An outboard is steered by an electric actuator that has to tilt with the engine. This part carries the actuator's fixed end beside the engine.

Datum: the shoulder of the engine's tilt tube; distances run along the tube's axis.

- Beyond the shoulder the tube has a 7/8-14 UNF thread, 22 long. At 12 a hole of 8.2, 6 deep, is drilled in its top on fitting, with the post upright.
- The actuator's pivot post stands at 370, held by an M10 bolt. The actuator pulls 60 above the axis.
- A bearing lug begins at 450. A separate journal runs in it, bolted on axially with M10.
- Actuator force: 1.2 kN, nearly along the axis, with up to 200 N across it.
- The post must stay upright relative to the tube.
- Salt spray; 24 a year.

The actuator's force acts 60 mm above the axis and bends the part with 1,200 x 60 = 72 N m. A solid 40 mm square bar of 6061-T6 has a modulus of about 10,000 mm3 even around the tube thread, so the stress there stays below 10 MPa. The square gives the post a flat seat and leaves 8.9 mm of wall over the thread.

The bar is sawn to 420 and only drilled and tapped. One end has the UNF thread, 30 deep. An M8 set screw at 12 drops into the tube's hole. It stops the bar from unscrewing when the 200 N tries to turn it, and keeps the post upright.

The post's M10 hole is at 370, 28 deep. The journal's M10 hole enters the far end, also 28 deep. Ending the bar 50 past the post keeps 17 mm of metal between those two holes.

The part in CadQuery (millimetres):

```python
"""Steering bar. Screws onto the tilt tube (7/8-14 UNF), turns in a lug at its other end, and carries the actuator, which so tilts with the engine.

x runs along the tube's axis from the engine's centre plane: the tube's shoulder, the brief's datum, is at x = 110. z is up."""

import cadquery as cq

UNF_78 = 22.2
RAM_ANCHOR = 480
BAR = 40
TILT_TUBE = 110
BAR_LOCK = 122
BAR_END = 530

bar = (
    cq.Workplane("YZ", origin=(TILT_TUBE, 0, 0))
    .rect(BAR, BAR)
    .extrude(BAR_END - TILT_TUBE)
)
bar = bar.faces(">X").workplane(origin=(0, 0, 0)).hole(10, 28)
bar = bar.faces("<X").workplane(origin=(0, 0, 0)).hole(UNF_78, 30)
bar = bar.faces(">Z").workplane(origin=(RAM_ANCHOR, 0, 0)).hole(10, 28)
# a set screw pins it to the tube with its post upright
bar = bar.faces(">Z").workplane(origin=(BAR_LOCK, 0, 0)).hole(8, BAR / 2)

result = bar
```
